Background: four C cells lie along the bottom of a radio. One at a time they go in through an opening in its back cover, which this lid closes without tools.

Heights count from the case's underside, depths inwards from the cover's inner face.

- Cover: 2 mm thick. Opening 75.4 mm wide, from the lower edge up to 46.7, with a notch 21 mm wide in the middle up to 53.3. Two ledges behind the top edge support the lid.
- Case: the lid's lower edge lies at 1.8. The bottom wall, 2.8 mm thick, is cut back to 1.6 from depth 0 outwards, and the lid lands on this step. The wall has two slots of 12.6 x 2 mm, 22.5 mm either side of the middle, at depth 3.
- Cells: 26.2 mm across, axis at 16.05, nearest point at depth 2.5. They must not rattle out of line.
- Behind the notch, 26 mm of depth is free.
- Opens under about 5 N from one finger.
- 50,000 a year.

The lid is moulded in ABS with its latch in one piece, so there is no spring or screw to lose. Two tongues, 12 mm wide and 1.6 thick, tip into the case's slots; then the top swings shut.

The latch is a U, 20 mm wide and 13 deep, with legs 1.4 mm thick and 5.2 apart. Both legs bend, which makes it soft in little room. A finger's 5 N on the tab, 15 mm from the U's bend, gives 75 N mm, or 13 MPa in a leg; the opening force is to be tested. Its hook bites 0.8 mm behind the cover, and a 20° slope lets it snap shut. A small tab stands 2 mm out for the finger.

Inside, two ribs 2.6 mm high lie 8 mm apart. They end just clear of the cell, on each side of its nearest line, and keep it in place. The panel is 75 mm wide, with 0.2 mm of play at each side.

The model, in CadQuery:

```python
"""Battery hatch. Two tongues, and a U-shaped latch that a finger presses with 5 N.

x and y count from the middle of the case: its underside lies at y = -66.5, and the opening's middle at x = -67.5.
z counts inwards from the cover's inner face.
"""

import math

import cadquery as cq

WIDTH = 240
HEIGHT = 133
CORNER = 5
WALL = 2.8
SKIN = 2
MIDDLE = HEIGHT / 2
LIP = 1.6
HOOKS, HOOK_W, HOOK_T, HOOK_IN = [(45 * k, -MIDDLE) for k in range(-2, 3)], 12, 1.6, 2.2  # tongues of cover and hatch
HOOK_L = 2.9
RIB = 1.2
HATCH_U, HATCH_W, HATCH_TOP = -67.5, 75, -20
LATCH_W, LATCH_L, LATCH_T, LATCH_GAP, LATCH_LEAN, LATCH_BITE = 20, 13, 1.4, 5.2, 6, 0.8
LATCH_EDGE = HATCH_TOP + LATCH_GAP + LATCH_T
CELL_D = 26.2
BAY_END = 105
KEEPER_H = 2.6
CELL_V = WALL - MIDDLE + 0.15 + CELL_D / 2
PLAY = 0.2


def back_panel():
    """Cover and hatch as one; z points into the case."""
    panel = (
        cq.Workplane("XY")
        .rect(WIDTH - 2 * (LIP + PLAY), HEIGHT - 2 * (LIP + PLAY))
        .extrude(-SKIN)
        .edges("|Z")
        .fillet(CORNER - LIP - PLAY)
    )
    # two ribs end just clear of the cells, and keep them in line
    ribs = (
        cq.Workplane("XY")
        .pushPoints([(0, CELL_V - 4), (0, CELL_V + 4)])
        .rect(2 * (BAY_END + 3), RIB)
        .extrude(KEEPER_H, taper=1)
    )
    hooks = (
        cq.Workplane("XY")
        .pushPoints([(u, v + 0.3 + (HOOK_L + SKIN) / 2) for u, v in HOOKS])
        .rect(HOOK_W, HOOK_L + SKIN)
        .extrude(HOOK_IN + HOOK_T, taper=1)
    )
    return panel.union(ribs).union(hooks).cut(hook_windows())


def hook_windows():
    """The room behind the tongues, which steps them into the full wall of the case."""
    return (
        cq.Workplane("XY", origin=(0, 0, HOOK_IN))
        .pushPoints([(u, v + 0.3) for u, v in HOOKS])
        .rect(HOOK_W, 2 * HOOK_L)
        .extrude(-HOOK_IN - SKIN - 1, taper=-1)
    )


def hatch_outline():
    return (
        cq.Workplane("XY")
        .center(HATCH_U, HATCH_TOP - MIDDLE / 2)
        .rect(HATCH_W, MIDDLE)
        .extrude(LATCH_L, both=True)
        .edges("|Z")
        .fillet(2)
    )


def latch_gap():
    """The room between the latch's two legs."""
    high = LATCH_L - LATCH_T
    lean = high * math.tan(math.radians(LATCH_LEAN))
    return (
        cq.Workplane("YZ", origin=(HATCH_U, HATCH_TOP, 0))
        .polyline([(0, 0), (LATCH_GAP, 0), (LATCH_GAP - lean, high), (lean, high)])
        .close()
        .extrude(LATCH_W / 2 + 2, both=True)
        .edges(">Z and |X")
        .fillet(1)
    )


latch = (
    cq.Workplane("XY")
    .center(HATCH_U, LATCH_EDGE - LATCH_GAP / 2 - LATCH_T)
    .rect(LATCH_W, LATCH_GAP + 2 * LATCH_T)
    .extrude(LATCH_L, taper=LATCH_LEAN)
    .edges(">Z and |X")
    .fillet(1 + LATCH_T)
    .cut(latch_gap())
)

# tab for the finger
tab = (
    cq.Workplane("XY")
    .center(HATCH_U, LATCH_EDGE - LATCH_T / 2)
    .rect(LATCH_W, LATCH_T)
    .extrude(-2 * SKIN, taper=1)
)

# hook, with a lead-in of 20 degrees
hook = (
    cq.Workplane("YZ", origin=(HATCH_U, LATCH_EDGE + PLAY + LATCH_BITE, PLAY))
    .polyline([(0, 0), (0, 0.5), (-1.8, 5.4), (-1.8, 0)])
    .close()
    .extrude(HOOK_W / 2, both=True)
)

result = back_panel().intersect(hatch_outline()).union(latch).union(tab).union(hook)
```
